This panel closes the back of a motor rack, cools it and carries its connections. Ten a year.

x is from the middle, seen from behind; heights are above the floor.
- The opening is 480 mm wide, from 130 to 880 mm high. M8 slot nuts slide in rails at heights 110 and 900.
- Mains gland M16 at (−170, 200), earth stud M4 at (−110, 200).
- Stop sockets M16 at (−110, 380) and (−70, 380).
- Isolator at (−170, 720) and reset button at (−80, 720), both for 22 mm holes.
- 25-pin D-sub at (110, 720), screws 47 mm apart.
- Fan, 120 mm square, holes 105 mm apart, at (40, 270). The warm air leaves near the top.
- Fingers must not reach the fan or live parts.
- Hands push plugs and turn the switch daily. Mains is inside, so exposed metal must be earthed.

Plugs and a mains switch call for a stiff sheet that can be earthed, so the panel is 2 mm 5052 aluminium. At 520 × 826 mm it overlaps the opening on all sides, and six M8 screws hold it to the two rails.

The fan's grille is cut straight into the sheet: eleven slots, 6 mm wide at 10 mm pitch, too narrow for a finger. They open about 58 cm². Fifteen slots of 110 × 6 mm near the top open about 98 cm², so the outlet doesn't throttle the fan.

The other holes follow their fittings: 16.5 mm for M16, 22.5 mm for the switches and a 42.5 × 12 mm window for the D-sub.

Laser cutting makes all openings in one pass. Every cut edge is then broken 0.3 mm on the router, since hands work here. The panel is powder coated, with the earth point masked so that the lug meets bare metal.

CAD program (FreeCAD, mm):

```python
"""Rear panel."""

import math
import FreeCAD as App
import Part
from FreeCAD import Vector

SIDES = (1, -1)
RACK_H = 1200
CELL = 40
BOTTOM_Z, WAIST_Z, DECK_RAIL_Z, TOP_Z = 110, 920, 1030, RACK_H - CELL / 2  # centres of the rails; the waist rail is two cells high
SCREW_LEVELS = (BOTTOM_Z, WAIST_Z - CELL / 2, WAIST_Z + CELL / 2, DECK_RAIL_Z, TOP_Z)
GLAND_HOLE = 16.5
REAR_SPAN = (BOTTOM_Z - 18, SCREW_LEVELS[1] + 18)
REAR_W, REAR_T, REAR_SCREW_X = 520, 2, (-200, 0, 200)
MAINS_AT, ISOLATOR_AT, RESET_AT, CONTROL_AT, FAN_AT, REAR_EARTH = (-170, 200), (-170, 720), (-80, 720), (110, 720), (40, 270), (-110, 200)
STOP_SOCKET_AT = {"left": (-110, 380), "right": (-70, 380)}
FAN_PITCH = 105
BUTTON_HOLE = 22.5
CONTROL_CUT = (42.5, 12)
CONTROL_PITCH = 47
M3_HOLE = 3.4
M4_HOLE = 4.5
M8_HOLE = 9
EDGE_BREAK = 0.3  # on cut edges that a hand meets


def corners(w, l):
    return [(x * w / 2, y * l / 2) for x in SIDES for y in SIDES]


def rear_screws():
    return [(x, y) for y in SCREW_LEVELS[:2] for x in REAR_SCREW_X]


def rounded_plate(x, y, w, l, r):
    """Plate centred on (x, y), with its upright edges rounded."""
    box = Part.makeBox(w, l, REAR_T, Vector(x - w / 2, y - l / 2, 0))
    return box.makeFillet(r, [e for e in box.Edges if e.BoundBox.ZLength > REAR_T / 2])


def slot(x, y, length, width):
    """Slot along x, centred on (x, y); length is overall."""
    r = width / 2
    c = length / 2 - r
    a, b = Vector(x - c, y - r, 0), Vector(x + c, y - r, 0)
    d, e = Vector(x + c, y + r, 0), Vector(x - c, y + r, 0)
    outline = Part.Wire([
        Part.LineSegment(a, b).toShape(),
        Part.Arc(b, Vector(x + c + r, y, 0), d).toShape(),
        Part.LineSegment(d, e).toShape(),
        Part.Arc(e, Vector(x - c - r, y, 0), a).toShape(),
    ])
    return Part.Face(outline).extrude(Vector(0, 0, REAR_T))


def rear_panel():
    panel = rounded_plate(0, sum(REAR_SPAN) / 2, REAR_W, REAR_SPAN[1] - REAR_SPAN[0], 5)
    fan_x, fan_y = FAN_AT
    fan_screws = [(fan_x + x, fan_y + y) for x, y in corners(FAN_PITCH, FAN_PITCH)]
    cuts = []
    for places, d in ((rear_screws(), M8_HOLE), ([MAINS_AT, *STOP_SOCKET_AT.values()], GLAND_HOLE), ([ISOLATOR_AT, RESET_AT], BUTTON_HOLE), ([REAR_EARTH, *fan_screws], M4_HOLE)):
        for x, y in places:
            cuts.append(Part.makeCylinder(d / 2, REAR_T, Vector(x, y, 0)))
    cuts.append(rounded_plate(*CONTROL_AT, *CONTROL_CUT, 3))
    cuts.append(slot(*CONTROL_AT, CONTROL_PITCH + M3_HOLE, M3_HOLE))
    for y in range(-50, 51, 10):  # the fan's grille
        cuts.append(slot(fan_x, fan_y + y, 2 * round(math.sqrt(56 ** 2 - y ** 2)), 6))
    for x in (-130, 0, 130):  # the air's way out
        for y in range(-24, 25, 12):
            cuts.append(slot(x, 820 + y, 110, 6))
    return panel.cut(cuts).removeSplitter().Solids[0]


panel = rear_panel()
rims = [e for e in panel.Edges if e.BoundBox.ZLength < REAR_T / 2]

result = panel.makeChamfer(EDGE_BREAK, rims)
Part.show(result)
```
